This is the housing of a frameless motor that drives a winch. All positions are measured back from its front face.

- Stator: 69 mm across, from 11 to 29 mm. Its coils are 63 mm across and stand out 3 mm at each end.
- Front bearing: 8 × 16 × 5 mm, inner ring 10.6 mm across, from 1 to 6 mm.
- The gear sits on the front face, with four M3 screws and two 3 mm dowels on a 55 mm circle. The dowels lie at 0 and 180 degrees, the screws at 45 degrees to them.
- A rear plate with a 69 mm spigot closes the back at 38 mm. Three M2.5 screws hold it radially at 35.5 mm, at 45, 165 and 285 degrees.
- Peak torque 3.8 N m. The winding's heat must get out through the housing.
- 24 a year.

Rotor and stator must share one axis, so everything that sets it is bored from the open rear in one chucking: the 69 mm stator bore and the 16 mm bearing seat. That makes it a turned part, and 6061 aluminium carries the heat away.

The stator is bonded in. At 3.8 N m the bond sees 110 N over 3,900 mm², about 0.03 MPa, so no key is needed. A shoulder at 11 mm, where the bore drops to 66 mm, sets its depth and still clears the coils.

The front wall is 6 mm thick, which gives the gear's screws 6 mm of thread. A 1 mm lip with a 13 mm hole stops the bearing's outer ring and clears the inner one. The barrel's wall is 2.5 mm at the stator. In front, the outside steps down to 62 mm, since the screws need no metal beyond that.

CAD program (build123d, mm):

```python
"""Long motor can. z = 0 is its front face and z points forward, so what is measured back from that face is negative here."""

import math
from build123d import *

X, Y, Z = Vector(1, 0, 0), Vector(0, 1, 0), Vector(0, 0, 1)
CENTRE = (0, 0)
CUT = Mode.SUBTRACT


def polar(radius, angle):
    return radius * math.cos(math.radians(angle)), radius * math.sin(math.radians(angle))


def around(radius, count, first=0):
    return [polar(radius, first + 360 * k / count) for k in range(count)]


PRESS = 0.02  # in metal: a pressed pin's hole is reamed this much under
CAN_D, CAN_FRONT, CAN_LENGTH, CAN_NOSE, CAN_STEP = 74, 6, 30, 62, 4
STATOR_D = 69
STATOR_Z = (-21, -11)
LONG_STACK, STACK_MIDDLE = 8, sum(STATOR_Z) / 2  # the lengths here are a shorter motor's: what lies behind the middle of its stack moves back by LONG_STACK
CAN_SCREW_Z, CAN_SCREW_ANGLES, CAN_SCREW_HOLE = -27.5, (45, 165, 285), 2.7
GEAR_SCREWS = around(27.5, 4, 45)
GEAR_DOWELS = around(27.5, 2)
GEAR_DOWEL = 3
PLANES = {"x": Location(Plane.YZ), "y": Location(Plane.XZ), "z": Location()}


def frame(origin, way, across=None):
    """A place whose z points along way."""
    way = Vector(way).normalized()
    across = Vector(across) if across is not None else X if abs(way.X) < 0.9 else Y
    return Location(Plane(origin, across - way * across.dot(way), way))


def outline(corners):
    """A face from corners (u, v) or (u, v, radius)."""
    with BuildSketch() as sketch:
        Polygon(*[c[:2] for c in corners], align=None)
        for u, v, radius in (c for c in corners if len(c) > 2 and c[2]):
            fillet(sketch.vertices().sort_by_distance((u, v, 0))[0], radius)
    return sketch.face()


def disc(d, at=CENTRE):
    return Face(Wire.make_circle(d / 2, Plane((*at, 0))))


def pad(axis, face, start, end, mode=Mode.ADD, bevel=(0, 0)):
    """Extrudes a sketch along x (drawn in y, z), y (in x, z), z (in x, y) or a frame's z. bevel: chamfers at start and end."""
    place = PLANES[axis] if isinstance(axis, str) else axis
    if isinstance(axis, str) and axis == "y":
        start, end, bevel = -end, -start, bevel[::-1]
    solids = []
    for one in face if isinstance(face, list) else [face]:
        solid = extrude(Pos(0, 0, start) * one, end - start, dir=Z, mode=Mode.PRIVATE).solid()
        for size, side in zip(bevel, (0, -1)):
            if size:
                solid = solid.chamfer(size, None, solid.faces().sort_by(Axis.Z)[side].outer_wire().edges())
        solids.append(place * solid)
    add(solids, mode=mode)


def cut(axis, face, start, end):
    pad(axis, face, start, end, CUT)


def bore(axis, spots, d, start, end):
    cut(axis, [disc(d, spot) for spot in (spots if isinstance(spots, list) else [spots])], start, end)


def turned(profile, place=Location(), mode=Mode.ADD):
    """Revolves a profile of (diameter, z) about z."""
    section = Plane.XZ * outline([(d / 2, z) for d, z in profile])
    add(place * revolve(section, Axis.Z, mode=Mode.PRIVATE), mode=mode)


CAN_PROFILE = [(13, 0), (CAN_NOSE - 0.6, 0), (CAN_NOSE, -0.3), (CAN_NOSE, -CAN_STEP), (CAN_D - 2, -CAN_STEP), (CAN_D, -CAN_STEP - 1), (CAN_D, -CAN_LENGTH),
               (STATOR_D + 1, -CAN_LENGTH), (STATOR_D, 0.5 - CAN_LENGTH), (STATOR_D, STATOR_Z[1]),
               (66, STATOR_Z[1]), (66, -CAN_FRONT), (16.8, -CAN_FRONT), (16, 0.4 - CAN_FRONT), (16, -1), (13, -1)]


def stretched(profile, longer):
    """A motor piece's profile for a longer stack."""
    return [(d, z - longer if z < STACK_MIDDLE else z) for d, z in profile]


longer = LONG_STACK

with BuildPart() as part:
    turned(stretched(CAN_PROFILE, longer))
    bore("z", GEAR_SCREWS, 3, -CAN_FRONT, 0)
    bore("z", GEAR_DOWELS, GEAR_DOWEL - PRESS, -CAN_FRONT, 0)
    for angle in CAN_SCREW_ANGLES:
        bore(frame((0, 0, CAN_SCREW_Z - longer), polar(1, angle)), CENTRE, CAN_SCREW_HOLE, 30, CAN_D)

result = part.part
```
